A catapult's rail folds in the middle about a pin 96 mm below its top face, and this lock keeps the joint shut at the top: it turns on an M5 screw on one half and catches an M5 screw on the other, both on the rail's middle line and 30 mm from the joint. When the rail is lifted by one end the screws are pulled apart with up to 400 N, jolts included; the lock is worked by hand and lives in wet grass. A trolley passes 7 mm above the top face with its wheels 22 mm or more from the middle line, and the screw heads (2.75 mm high) and a spring washer (0.7 mm) must fit in that height too; 100 are needed a year.

The lock has to hold 400 N in very little height, so it is a flat hook, laser cut from 2 mm stainless steel 304 and passivated against the wet. With washer and screw head it stands 5.45 mm high, under the 7 mm limit.

The catching slot is an arc of 60 mm radius about the pivot. A pull between the screws then runs square to the slot and doesn't swing the hook open. The slot is 5.8 mm wide, which leaves 0.4 mm on each side of the 5 mm screw.

The weakest place is the arm beside the slot, 8.5 mm wide, with its middle 6.75 mm from the line of pull: 400 × 6.75 / 24 + 400 / 17 = 136 MPa, against a yield of about 205 MPa. The plate is 22 mm wide, well inside the wheels, and its outer corners are rounded for the hand. The slot's cut alone would leave two sharp corners at its mouth, on the side where a finger pushes the hook open, so these are rounded too, to 1 mm. The rounding ends more than 3 mm short of the caught screw and takes nothing from its hold.

CAD program (build123d, mm):

```python
"""Middle lock. A flat hook about its pivot. Its claw lies along +y and opens toward -x, on an arc about the pivot, so that a pull doesn't open it."""

from build123d import *

CATCH_Y = 30
CATCH_T = 2
CATCH_R = 11
CLAW_PLAY = 0.4
CUT = Mode.SUBTRACT


def rounded(corners):
    """A flat outline through corners (x, y) or (x, y, radius)."""
    with BuildSketch() as outline:
        Polygon(*[c[:2] for c in corners], align=None)
        for x, y, *radius in corners:
            if radius:
                fillet(outline.vertices().sort_by_distance((x, y, 0))[0], radius[0])
    face = outline.sketch.face()
    return face if face.normal_at().Z > 0 else -face


r, reach = CATCH_R, 2 * CATCH_Y
with BuildPart() as lock:
    with BuildSketch():
        add(rounded([(-r, -r, r - 1), (r, -r, r - 1), (r, reach + r, r - 1), (-7, reach + r, 3), (-7, reach - r + 2, 20), (-r, r, 10)]))
        SlotArc(Edge.make_circle(reach, start_angle=90.35, end_angle=120), 5 + 2 * CLAW_PLAY, mode=CUT)
        Circle(2.6, mode=CUT)
    extrude(amount=CATCH_T)
    fillet(lock.edges().filter_by(Axis.Z).sort_by_distance((-7, reach, 0))[:2], 1)  # the slot's mouth, where a finger pushes

result = lock.part
```
